At one end of an enclosed linear slide, this block holds the driven belt pulley, whose shaft must be able to leave on either side. From the block's inner face and base, the pulley axis lies 51 mm along and 36 up; two bearings 35 x 62 x 14 stand between 21 and 35 mm either side of the middle, the pulley flanges between them are 55 across, and the belt pulls 2,400 N toward the inner face. The body's outline is 80 x 75 with M3 nut slots at heights 14 and 61, M5 tie rods arrive through the inner face at ±29.5 at those heights, 4 mm dowels sit at ±34 and height 38, an end plate is held by M4 screws in line with them, and a 46 mm sealing strip lies on top. A thousand a year are needed, for a dusty hall.

The outline and nut slots continue those of the body, so I saw the block from a 6063-T6 extrusion, 107 mm long, and machine the rest. Its walls leave 45.6 mm between them for the pulley.

One 62 H7 bore runs straight through. Both seats are bored in one pass and so lie in line, and the 55 mm flanges pass it, which lets the complete pulley go in from either side. A circlip groove outside each bearing holds it. Each ring lies on 12.2 mm of wall: 1,200 N / (62 x 12.2) is only 1.6 MPa. The bore's mouth stays open to the side face and can centre a motor adapter.

The tie rods end in blind M5 threads, 15 mm deep. The bore and its grooves come no nearer than 18 mm to the inner face, so they stop short of it. The dowel holes are 0.02 mm loose, so the block slides on.

CAD program (FreeCAD, mm):

```python
"""Drive block."""

import math
import FreeCAD as App
import Part
from FreeCAD import Vector

body_w, body_h = 80, 75
profile_l = 414
spacer_t = 5
block_l = 107
top_r = 3
foot_r = 1.5
die_r = 0.4
lead_in = 0.5
side = body_w / 2
block_x = profile_l / 2 + spacer_t
slot_z = (14, 61)
slot_open, slot_lip, slot_w, slot_depth = 5, 1.5, 8.4, 4.5
line_z, line_w, line_depth = 46, 2, 1.5
opening_w, lip_z = 36, 70.5
block_room_w, block_floor = 45.6, 7  # the pulley turns between the walls as they are extruded
pitch = {3: 0.5, 4: 0.7, 5: 0.8, 6: 0.75}  # M6 is a fine thread, not used in this block
tap_drill = {3: 2.5, 4: 3.3, 5: 4.2}
tie_y = 29.5
tie_thread = 15
wall_hole_y, wall_hole_z = 34, 38  # end plate screws, and the dowels in line with them
plate_thread = 10
dowel_d = 4
dowel_depth = 8
dowel_play = 0.02
dowel_lead = 0.3
dowel_drill = 3.8
reamer_room = 2
axis_z, drive_x = 36, -263
drive_bearing = (35, 62, 14)
bearing_y = 21
drive_bore = 62.02  # 62 H7: the outer rings slide in; its mouth also centres the buyer's motor adapter
drive_clip = (62, 65, 2, 5.5)  # bore, groove, thickness, width
drive_clip_groove_w = 2.15
hub_y = bearing_y + drive_bearing[2]


def figure(corners):
    """A flat figure through corners (u, v), or (u, v, radius) where they are square and rounded."""
    points = [Vector(corner[0], corner[1], 0) for corner in corners]
    edges = []
    starts, ends = [], []
    for i, corner in enumerate(corners):
        point = points[i]
        if len(corner) == 2:
            starts.append(point)
            ends.append(point)
            edges.append(None)
            continue
        radius = corner[2]
        back = (points[i - 1] - point).normalize() * radius
        ahead = (points[(i + 1) % len(points)] - point).normalize() * radius
        middle = point + (back + ahead) * (1 - math.sqrt(0.5))
        starts.append(point + back)
        ends.append(point + ahead)
        edges.append(Part.Arc(point + back, middle, point + ahead).toShape())
    outline = []
    for i, arc in enumerate(edges):
        if arc:
            outline.append(arc)
        outline.append(Part.LineSegment(ends[i], starts[(i + 1) % len(starts)]).toShape())
    return Part.Face(Part.Wire(outline))


def both_sides(half):
    """The corners of a symmetric section, from those of its right half."""
    return half + [(-corner[0], *corner[1:]) for corner in reversed(half)]


def t_slot(opening, lip, width, depth):
    """The corners of a T-slot, as (across, into the wall)."""
    half = [(width / 2, depth), (width / 2, lip), (opening / 2, lip), (opening / 2, 0)]
    return [(-u, v) for u, v in reversed(half)] + half


def flank():
    """The side wall, which continues the body's, from the foot up to the lip."""
    low, high = ([(side - v, z + u, die_r) for u, v in t_slot(slot_open, slot_lip, slot_w, slot_depth)] for z in slot_z)
    line = [(side - v, line_z + u * line_w / 2, die_r) for u, v in ((-1, 0), (-1, line_depth), (1, line_depth), (1, 0))]
    return [(side, 0, foot_r), *low, *line, *high, (side, body_h, top_r)]


def block_corners():
    room = [(opening_w / 2, body_h, die_r), (opening_w / 2, lip_z, die_r), (block_room_w / 2, lip_z, die_r), (block_room_w / 2, block_floor)]
    room[-1] = (*room[-1], die_r)
    return both_sides(flank() + room)


def sink(part, point, inward, diameter, depth):
    """Cut a flat-bottomed hole from a point on a face."""
    return part.cut(Part.makeCylinder(diameter / 2, depth, point, inward))


def drill_depth(size, depth):
    return depth + 3 * pitch[size]


def tapped(part, point, inward, size, depth):
    """Cut a blind tapped hole from a point on a face."""
    part = sink(part, point, inward, size, depth)
    return sink(part, point, inward, tap_drill[size], drill_depth(size, depth))


def dowel_hole(part, point, inward, diameter, depth):
    """Cut a reamed hole with a lead-in from a point on a face."""
    part = sink(part, point, inward, diameter, depth)
    return part.cut(Part.makeCone(diameter / 2 + dowel_lead, diameter / 2, dowel_lead, point, inward))


tie_spots = [(s * tie_y, z) for s in (-1, 1) for z in slot_z]
wall_spots = [(s * wall_hole_y, wall_hole_z) for s in (-1, 1)]
bore_x = -block_x - drive_x  # the drive bore, from the block's inner face


def end_block():
    """A length of the block extrusion along +x from its inner face, with the holes for the dowels and the end plate."""
    section = figure(block_corners())
    # section x along y, section y along z
    section.Placement = App.Placement(Vector(0, 0, 0), App.Rotation(Vector(1, 1, 1), 120))
    part = section.extrude(Vector(block_l, 0, 0))
    for y, z in wall_spots:
        part = tapped(part, Vector(block_l, y, z), Vector(-1, 0, 0), 4, plate_thread)
    for y, z in wall_spots:
        part = dowel_hole(part, Vector(0, y, z), Vector(1, 0, 0), dowel_d + dowel_play, dowel_depth)
        part = sink(part, Vector(0, y, z), Vector(1, 0, 0), dowel_drill, dowel_depth + reamer_room)
    return part


bore, groove = drive_bore / 2, drive_clip[1] / 2
half = [(bore, hub_y), (groove, hub_y), (groove, hub_y + drive_clip_groove_w), (bore, hub_y + drive_clip_groove_w), (bore, side - lead_in), (bore + lead_in, side), (0, side)]
part = end_block()
for y, z in tie_spots:
    part = tapped(part, Vector(0, y, z), Vector(1, 0, 0), 5, tie_thread)
# one bore for both bearings, with a circlip groove at each end
bore_section = figure([(r, -y) for r, y in reversed(half)] + half)
bore_section.translate(Vector(bore_x, 0, axis_z))
part = part.cut(bore_section.revolve(Vector(bore_x, 0, axis_z), Vector(0, -1, 0), 360))

result = part.removeSplitter()
Part.show(result)
```
